Two straps hold a plastic fuel tank down on a drone's deck, but they let it creep forward and back. A stop is wanted at each end.

Datum: the tank's end wall at deck level, y pointing away from the tank.

- The tank is 150 mm wide, and all its edges are rounded to 18 mm.
- The deck has two 3.4 mm holes at x = ±13, y = 1.5, reached from below.
- At the front, a battery tray begins at y = 14.
- Full, the tank weighs about 3 kg. A hard stop at 3 g pushes with 90 N.
- The tank is moulded and soft, so it must not rest on a sharp edge.
- Petrol may be spilt on it.
- 80 a year; both ends should use the same part.

Near the deck the tank has no flat end to push against, only an 18 mm radius. So the chock is a block with that curve cut into it, at 18.2 mm, close enough for the soft tank to bed on an area, not a line.

It is 40 mm wide and 19 mm high, just past the top of the curve. Outside the tank it takes 6 mm, which keeps clear of the tray. Inward it reaches 9 mm under the rounded edge and ends in a toe 2.5 mm thick, where the round of its tip begins. When the tank pushes and the block wants to tip outward, the toe rises against the tank, which strap and fuel hold down. The screws are not left to do that alone.

With the cut alone, the tank would meet sharp edges. Above 18 mm the cut closes in again, so a square top edge would stand 0.17 mm from the tank's flat wall, where the curve stands 0.2 mm off, and the edge would touch first. When the block tips, a square toe would do the same. So top and toe are rounded to 1 mm. At the top that takes away just the part that leans in. Both ends of the curve are rounded to 0.8 mm, a little less, so that their round runs on smoothly over top and toe.

PA12 resists petrol, and sintering makes the curve at no extra cost. Two 2.3 mm pilots, 9 mm deep, take tapping screws from under the deck.

The model, in CadQuery:

```python
"""Tank chock. Stops the tank fore and aft; y out from its end wall"""

import cadquery as cq

PILOT = 2.3  # for 2.9 tapping screws

TANK_R = 18
CHOCK_W, CHOCK_H, CHOCK_IN, CHOCK_OUT, CHOCK_PITCH = 40, 19, 9, 6, 26  # from the tank's end wall
CHOCK_ROUND, CHOCK_END_ROUND = 1, 0.8  # spare the soft tank; the ends' smaller round runs on over top and toe

tank = (
    cq.Workplane("ZY", origin=(CHOCK_W / 2, -TANK_R, TANK_R))
    .circle(TANK_R + 0.2)
    .extrude(CHOCK_W)
)
holes = (
    cq.Workplane("XY")
    .pushPoints([(CHOCK_PITCH / 2, 1.5), (-CHOCK_PITCH / 2, 1.5)])
    .circle(PILOT / 2)
    .extrude(9)
)

result = (
    cq.Workplane("XY", origin=(0, -CHOCK_IN, 0))
    .box(CHOCK_W, CHOCK_IN + CHOCK_OUT, CHOCK_H, centered=(True, False, False))
    .cut(tank)
    .faces("%CYLINDER")
    .edges("|X")
    .fillet(CHOCK_ROUND)
    .edges("%CIRCLE")
    .fillet(CHOCK_END_ROUND)
    .cut(holes)
)
```
